We need the piece that lets a small butt hinge be screwed to a thin hatch on a survey drone. We need 300 a year, one per aircraft.

Take the hinge line, above the hatch's rear edge, as datum. The moving leaf is 1 mm thick. Its two 2.2 × 6.5 mm tapping screws sit 11.5 mm forward of the line and 8 mm either side of the middle. The hatch is a plastic skin 1.2 mm thick, arched across at a radius of roughly 90 mm. On the middle line its outside lies 0.4 mm below the leaf. It has a 5.6 mm hole at each screw.

Inside, a fixed ledge reaches 7 mm forward of the datum, and the shut hatch must clear it. The hatch weighs about 0.1 kg and is swung by hand, outdoors.

A 1.2 mm skin gives a tapping screw almost no thread, so the seat has to bring its own material and spread the pull over the skin. I make a patch 32 mm wide, 18 mm long and 2.6 mm thick that follows the arch and is bonded inside the hatch.

Two 5 mm bosses rise from it through the 5.6 mm holes, up to the leaf's underside. The leaf then clamps on the bosses and does not bend the skin. They are 7 mm long with 1.7 mm pilot holes right through, so the 5.5 mm of screw below the leaf is all in nylon.

The ledge leaves no room aft, so the patch ends 10 mm from the hinge line and runs forward from there. The bosses overhang its rear edge slightly and still clear the ledge.

Sintered PA12 suits the curved face and takes self-tapped threads well. At 300 a year a mould has no advantage for so small a piece.

The model, in CadQuery:

```python
"""Hinge seat. Under the rear hatch's leaf of the hinge.

Drawn where it sits in the fuselage: x across, y aft from the nose, z up from the plane in which the two shells meet.
The hinge line lies at y = 768, and the leaf's underside there at about z = 75; the leaf slopes down aft with the skin.
"""

import math
import cadquery as cq

BOND = 0.1  # glue line
FAR = 400  # a cut that goes right through
PILOT = 1.7
HULL_LENGTH = 1166
HULL_WALL = 1.2
HULL_ROWS = (  # y, half width, top, bottom, fullness above, fullness below
    (0, 4, 3, 4, 2, 2),
    (1, 11, 8, 11, 2, 2),
    (4, 21, 15, 21, 2, 2.1),
    (13, 37, 25, 36, 2, 2.2),
    (30, 55, 38, 49, 2, 2.4),
    (60, 72, 50, 58, 2.1, 2.8),
    (115, 85, 62, 66, 2.1, 3.3),
    (200, 93, 75, 76, 2.1, 3.8),
    (300, 97, 86, 82, 2.1, 4),
    (380, 100, 99, 86, 2.1, 4),
    (450, 102, 113, 89, 2.1, 4),
    (520, 104, 114, 92, 2.1, 4),
    (640, 99, 99, 95, 2.1, 4),
    (730, 83, 82, 88, 2.1, 3.8),
    (820, 61, 66, 72, 2.1, 3.4),
    (920, 42, 54, 53, 2.1, 3),
    (1020, 36, 45, 43, 2.1, 2.5),
    (1100, 35, 39, 37, 2, 2.2),
    (HULL_LENGTH + 10, 34, 33, 33, 2, 2),
)
LEAN = 2  # draft of the shells at their parting
REAR_OPENING_BACK = 768
LEDGE = 7
LINER = HULL_WALL + BOND
CORE = 3.9
BOSS_D = 5
HINGE_WIDTH = 28
HINGE_SCREWS = (16, 23)


def between(rows, at):
    """The row at a station, straight between its neighbours."""
    k = min(max(sum(row[0] <= at for row in rows), 1), len(rows) - 1)
    share = (at - rows[k - 1][0]) / (rows[k][0] - rows[k - 1][0])
    return tuple(a + (b - a) * share for a, b in zip(rows[k - 1], rows[k]))


def faired(rows, parts):
    """Rows on curves that pass through the given ones without overshoot; each step is cut into parts."""
    steps = [math.hypot(b[0] - a[0], max(abs(v - u) for u, v in zip(a[1:4], b[1:4]))) for a, b in zip(rows, rows[1:])]
    rates = [[(v - u) / h for u, v in zip(a, b)] for a, b, h in zip(rows, rows[1:], steps)]
    slopes = [rates[0], *([2 * p * q / (p + q) if p * q > 0 else 0 for p, q in zip(a, b)] for a, b in zip(rates, rates[1:])), rates[-1]]
    out = []
    for k, h in enumerate(steps):
        for t in (i / parts for i in range(parts)):
            ends = zip(rows[k], rows[k + 1], slopes[k], slopes[k + 1])
            out.append(tuple((1 + 2 * t) * (1 - t) ** 2 * a + t * (1 - t) ** 2 * h * p + t * t * (3 - 2 * t) * b + t * t * (t - 1) * h * q for a, b, p, q in ends))
    return (*out, rows[-1])


def sunk(rows, depth, parts):
    """The faired rows of the surface that lies depth under the outer one."""
    fine, out = faired(rows, 24), []
    for k in range(0, len(fine), 24 // parts):
        row, a, b = fine[k], fine[max(k - 1, 0)], fine[min(k + 1, len(fine) - 1)]
        slopes = [(b[i] - a[i]) / (b[0] - a[0]) for i in (1, 2, 3)]
        shift = depth * math.sin(math.atan(sum(slopes) / 3)) if k < len(fine) - 1 else -depth
        out.append((row[0] + shift, *(size + s * shift - depth * math.hypot(1, s) for size, s in zip(row[1:4], slopes)), *row[4:]))
    return tuple(out)


def arch_point(row, turn):
    """x and z on the upper half of a section, at a turn from 0 to pi."""
    half, high, power = row[1], row[2], row[4]
    rise = abs(math.sin(turn)) ** (2 / power) if 1e-9 < turn < math.pi - 1e-9 else 0
    across = math.copysign(abs(math.cos(turn)) ** (2 / power), math.cos(turn))
    return (half - math.tan(math.radians(LEAN)) * high * rise) * across, high * rise


def arch(row, spans=16):
    """The upper half of a section as one curve, from +x to -x."""
    fine = [cq.Vector(x, row[0], z) for x, z in (arch_point(row, math.pi * (1 - math.cos(k * math.pi / 400)) / 2) for k in range(401))]
    run = [0]
    for a, b in zip(fine, fine[1:]):
        run.append(run[-1] + (b - a).Length)
    points = [fine[0]]
    for k in range(1, spans):
        s = run[-1] * k / spans
        i = sum(length <= s for length in run) - 1
        points.append(fine[i] + (fine[i + 1] - fine[i]) * ((s - run[i]) / (run[i + 1] - run[i])))
    points.append(fine[-1])
    ways = [cq.Vector(-math.tan(math.radians(LEAN)), 0, way).normalized() * (run[-1] / spans) for way in (1, -1)]
    return cq.Edge.makeSpline(points, tangents=ways, parameters=list(range(spans + 1)), scale=False)


def half_body(rows, depth):
    """The upper half of the fuselage, depth under its outer surface."""
    wires = []
    for row in sunk(rows, depth, 4):
        foot = cq.Edge.makeLine(cq.Vector(-row[1], row[0], 0), cq.Vector(row[1], row[0], 0))
        wires.append(cq.Wire.assembleEdges([arch(row), foot]))
    return cq.Workplane(obj=cq.Solid.makeLoft(wires))


def skin_height(rows, y):
    """z of the upper surface on the centre line."""
    return between(faired(rows, 24), y)[2]


def on_hull(y, lift=0, reach=12):
    """A plane on the fuselage's top centre line, with z pointing out of the skin and x across."""
    fore, aft = (skin_height(HULL_ROWS, y + way * reach) for way in (-1, 1))
    slope = round(math.degrees(math.atan2(aft - fore, 2 * reach)))
    place = cq.Location((0, y, round(skin_height(HULL_ROWS, y), 1)), (1, 0, 0), slope)
    return cq.Plane(place * cq.Location((0, 0, lift)))


HINGE = on_hull(REAR_OPENING_BACK, 0.4)


def doubler(width, front, back):
    """A patch that is bonded to the inside of the upper shell."""
    return (
        cq.Workplane("XY", origin=(0, front, 10))
        .box(width, back - front, FAR, centered=(True, False, False))
        .intersect(half_body(HULL_ROWS, LINER))
        .cut(half_body(HULL_ROWS, CORE))
    )


def posts(diameter, length):
    """Cylinders under the hinge's two front screws."""
    places = [(way * HINGE_SCREWS[0] / 2, -HINGE_SCREWS[1] / 2) for way in (-1, 1)]
    return cq.Workplane(HINGE).pushPoints(places).circle(diameter / 2).extrude(-length)


seat = (
    doubler(HINGE_WIDTH + 4, REAR_OPENING_BACK - 28, REAR_OPENING_BACK - LEDGE - 3)
    .union(posts(BOSS_D, 7))
    .cut(posts(PILOT, 7))
)

result = seat
```
